- Closes the aft end of an underwater vehicle's pressure hull and carries its electrical connections; it is taken off for service.
- Hull end: bore 162 mm with a 20° lead-in 3 deep, face 186 across. Three M4 threads on radius 87 at 30°, 150° and 270°, and a 3 mm pin, 16 proud, at 42° (from starboard, anticlockwise, seen from aft).
- Takes five sockets and a rotary switch: M16 shanks with a flat 7 from their axis, flanges 22 and nuts 21 across. Plugs of 17 to 20 mm are turned by hand.
- Takes a G1/4 pressure sensor, and inside an inertial unit with compass, 58 x 58 x 22, on four M4 screws 48 apart. Three sockets carry motor current; keep the compass far from them.
- 10 m of fresh water, 0 to 40 °C. It must come out without prying.
- Two a year.

The cap must seal repeatedly, so I seal on the diameter: a spigot of 161.6, 18 long, with two grooves of 156.3 for 3.5 mm O-rings, squeezed about 18%. Water presses the cap home with 2.1 kN, and three screws suffice.

It is turned from 6061, then milled and drilled. The floor is 11 thick. Bending needs less: 1.24 × 0.1 × (75/11)² = 6 MPa. The inertial unit's blind threads, 7.7 deep, decide it, as 3.3 mm of metal stays between them and the water.

The recess is 150 across, and the unit sits at its upper rim, 85 from the middle motor socket. Sockets stand 34 or more apart, which leaves fingers room round a plug. Each socket's hole has a flat at 7.15, so a socket can't turn under its nut. Three threaded holes between the cap screws take inserts for jacking screws that push the cap out.

The part in OpenSCAD (millimetres):

```openscad
// Rear cap.

$fn = 96;
eps = 0.01;

CLEAR = [[3, 3.4], [4, 4.5], [5, 5.5], [6, 6.6]];  // ISO 273 clearance holes
FLANGE_D = 186;
LEAD_ANGLE = 20;
CAP_T = 10;
CAP_EDGE = 2;
RECESS_D = 150;
CAP_FLOOR = 11;
SPIGOT_D = 161.6;
SPIGOT_L = 18;
// for O-rings 152 x 3.5, stretched 3% and squeezed 18%
GROOVE_D = 156.3;
GROOVE_W = 4.6;
GROOVES = [6, 12.5];
SCREW_CIRCLE_R = 87;
SCREW_ANGLE = 30;
JACK_ANGLE = 90;
PIN_ANGLE = 42;
CAP_THREAD = 7.7;
BUSH_D = 6;
PIN_D = 3;
// the flat keeps a socket from turning
SOCKET_HOLE = 16.2;
HOLE_FLAT = 7.15;
HOLE_CORNER = 2.8;
THRUSTER_SOCKETS = [[-34, -45], [0, -45], [34, -45]];
TETHER_SOCKET = [17, -15.5];
STOP_SOCKET = [-46, 3];
REAR_SOCKETS = concat(THRUSTER_SOCKETS, [TETHER_SOCKET, STOP_SOCKET]);
SWITCH_AT = [48, 20];
KEYED_HOLES = concat(REAR_SOCKETS, [SWITCH_AT]);
// G1/4 port in the rear cap
PRESSURE_AT = [48, -16];
PRESSURE_PORT_D = 13.16;
IMU_Z = 40;
IMU_PITCH = 48;

floor_z = CAP_T - CAP_FLOOR;

// Places on the circle of the cap screws.
module on_circle(first_angle, count = 3) {
    for (k = [0 : count - 1])
        rotate(first_angle + k * 360 / count)
            translate([SCREW_CIRCLE_R, 0])
                children();
}

// Half section of the cap: the seat is z = 0, the spigot points down.
module cap_section() {
    r = SPIGOT_D / 2;
    nose = 1.5;
    grooves = [for (z = GROOVES) each [
        [r, GROOVE_W / 2 - z],
        [GROOVE_D / 2, GROOVE_W / 2 - z],
        [GROOVE_D / 2, -GROOVE_W / 2 - z],
        [r, -GROOVE_W / 2 - z]
    ]];
    polygon(concat(
        [
            [0, CAP_T],
            [FLANGE_D / 2 - CAP_EDGE, CAP_T],
            [FLANGE_D / 2, CAP_T - CAP_EDGE],
            [FLANGE_D / 2, 0.5],
            [FLANGE_D / 2 - 0.5, 0],
            [r, 0]
        ],
        grooves,
        [
            [r, nose - SPIGOT_L],
            [r - nose * tan(LEAD_ANGLE), -SPIGOT_L],
            [RECESS_D / 2 + 1, -SPIGOT_L],
            [RECESS_D / 2, 1 - SPIGOT_L],
            [RECESS_D / 2, floor_z],
            [0, floor_z]
        ]
    ));
}

// The hole of a bulkhead socket, with its flat at the top.
module keyed_hole() {
    offset(r = HOLE_CORNER)
        offset(delta = -HOLE_CORNER)
            difference() {
                circle(d = SOCKET_HOLE);
                translate([-SOCKET_HOLE / 2, HOLE_FLAT])
                    square(SOCKET_HOLE);
            }
}

// A cutter through the whole thickness of the cap.
module through() {
    translate([0, 0, floor_z - eps])
        linear_extrude(CAP_FLOOR + 2 * eps)
            children();
}

difference() {
    rotate_extrude($fn = 360)
        cap_section();

    through() {
        on_circle(SCREW_ANGLE)
            circle(d = lookup(4, CLEAR));
        on_circle(JACK_ANGLE)
            circle(d = BUSH_D);
        on_circle(PIN_ANGLE, 1)
            circle(d = lookup(PIN_D, CLEAR));
        for (p = KEYED_HOLES)
            translate(p)
                keyed_hole();
        translate(PRESSURE_AT)
            circle(d = PRESSURE_PORT_D);
    }

    for (x = [-1, 1], y = [-1, 1])
        translate([x * IMU_PITCH / 2, IMU_Z + y * IMU_PITCH / 2, floor_z - eps])
            cylinder(r = 2, h = CAP_THREAD + eps);
}
```
